- Closes the outer end of a valve's drive nut, pushes the stem shut and keeps two loose half rings in place.
- Datum: the nut's inner floor, outward positive, valve shut.
- Nut: thread 16 x 1 from 2.0 to 7.5, where the nut ends; relief below that. The plug is tightened against the floor.
- Half rings: 10 mm outside, 2 thick, loose on the floor round the stem.
- Stem, stainless: 6.4 diameter up to 4.0, then a 3.5 pivot ending at 4.5. The plug turns on it under up to 2,040 N.
- Comes out for service; nothing may stick out beyond the nut.
- 200 a year.

The plug turns against a stainless pivot, so it is bronze, turned from bar. A hard twist puts 2,040 / 9.6 = 212 MPa on that small contact, and grease keeps the drag down.

It is 7.5 long and ends flush with the nut. A 14 mm skirt seats on the floor and fixes the height of the pushing face. That face is the bottom of a 7 mm pocket, 4.5 from the floor, with 3 mm of metal behind it.

The skirt's bore is 10.4 and 2.5 deep, so it surrounds the half rings and holds them in. A 0.6 chamfer at its mouth gathers them as the plug goes down.

Above the skirt is 5 mm of 16 x 1 thread. Two 2 mm holes, 11 apart and 2 deep, take a pin spanner, so nothing protrudes.

The model, in CadQuery:

```python
"""Handle plug. The floor of its pocket pushes the stem's pivot.

z = 0 is the plug's outer face, outward positive; the nut's inner floor, the brief's datum, is at z = -7.5.
"""

import cadquery as cq

RIM_CHAMFER = 0.6
PIN_END = 1.7
GROOVE_W = 2.5
PIVOT_L = 0.5
KEEPER_D = 10
KEEPER_T = 2
KEEPER_PLAY = 0.3
PITCH = 1
HANDLE_Z, HANDLE_H = 21, 22.5
LIP_T = 1
DRIVE_NUT_DEPTH, DRIVE_NUT_FLOOR = 12, 2
PLUG_THREAD, SPANNER_HOLE, SPANNER_SPAN, SPANNER_DEPTH = 16, 2, 11, 2  # unscrewed, it frees keepers and handle
SKIRT_D, SKIRT_BORE, SKIRT_L, POCKET_D = 14, KEEPER_D + 0.4, 2.5, 7  # shuts the keepers in
DRIVE_NUT_Z = HANDLE_Z + LIP_T
DRIVE_NUT_L = HANDLE_H - LIP_T
PLUG_L = DRIVE_NUT_L - DRIVE_NUT_DEPTH - DRIVE_NUT_FLOOR
KEEPER_Z = DRIVE_NUT_Z + DRIVE_NUT_DEPTH + DRIVE_NUT_FLOOR
GROOVE_Z = KEEPER_Z + KEEPER_T + KEEPER_PLAY - GROOVE_W
PIVOT_Z = GROOVE_Z + GROOVE_W + PIN_END
STEM_END = PIVOT_Z + PIVOT_L


def turned(*outline):
    """A solid of revolution about z, from (diameter, z) corners."""
    points = [(d / 2, z) for d, z in outline]
    return cq.Workplane("XZ").polyline(points).close().revolve(360, (0, 0, 0), (0, 1, 0))


PLUG = [(SKIRT_D, -PLUG_L), (SKIRT_D, SKIRT_L - PLUG_L), (PLUG_THREAD, SKIRT_L - PLUG_L + PITCH), (PLUG_THREAD, 0)]

plug = (
    turned((0, 0), (0, -PLUG_L), *PLUG)
    .faces("<Z")
    .workplane()
    .cboreHole(POCKET_D, SKIRT_BORE, SKIRT_L, STEM_END - KEEPER_Z)
    .faces("<Z")
    .edges(cq.selectors.RadiusNthSelector(0))
    .chamfer(RIM_CHAMFER)
    .faces(">Z")
    .workplane()
    .pushPoints([(SPANNER_SPAN / 2, 0), (-SPANNER_SPAN / 2, 0)])
    .hole(SPANNER_HOLE, SPANNER_DEPTH)
)

result = plug
```
